Two finger windows in the top of a robot's forearm are used only while its motors are fitted. One cover shall close both.

With the middle screw as origin, x toward the tool and y across, in mm:
- windows: x −9 to 9, one from y 6 to 38, the other from y −46 to −6;
- three M3 threads: (0, −57), (0, 0), (0, 57);
- milled seat: x −21.5 to 15, y −63.5 to 63.5, front corner radius 5.5, 3.5 deep in the middle and open to the rear so that water can run off;
- soft foam under the cover, held at 1 mm by 5 mm steel rings at the screws.

The arm is hosed down (IP65), and puddles on the cover's edge are unwelcome. 300 a year.

One strip over both windows needs only three screws, because the middle one stands on the bridge between them. The foam presses lightly, so 2 mm of 5052 is enough over the 57 mm from screw to screw. With 1 mm of foam its top lies 0.5 mm below the rim of the seat in the middle. It is laser-cut, flat.

The strip is 29 mm wide, which gives 5.5 mm of sealing land in front of the windows and behind them. At 126 mm long it has 0.5 mm of play at either end and in front. Behind, it stops 7 mm short of the seat's rear edge, so water drains away there instead of standing against the foam. The corners are rounded to 5 mm to follow the seat, and the holes are 3.4 mm for the M3 screws.

CAD program (CadQuery, mm):

```python
"""Fork lid. The origin is in line with the wrist's centre, in the lid's underside: the middle screw, from which the brief measures, is at x = -107."""

import cadquery as cq

CLEARANCE = {3: 3.4, 4: 4.5, 5: 5.5, 6: 6.6, 8: 9}
FORK_LID_X = -107
FORK_LID_W = 29
FORK_LID_HALF = 63
FORK_LID_R = 5
LID_T = 2
FORK_LID_SCREWS = [(FORK_LID_X, y) for y in (-57, 0, 57)]
FORK_LID_SCREW_SIZE = 3

result = (
    cq.Workplane("XY", origin=(FORK_LID_X, 0, 0))
    .rect(FORK_LID_W, 2 * FORK_LID_HALF)
    .extrude(LID_T)
    .edges("|Z")
    .fillet(FORK_LID_R)
    .cut(
        cq.Workplane("XY")
        .pushPoints(FORK_LID_SCREWS)
        .circle(CLEARANCE[FORK_LID_SCREW_SIZE] / 2)
        .extrude(LID_T)
    )
)
```
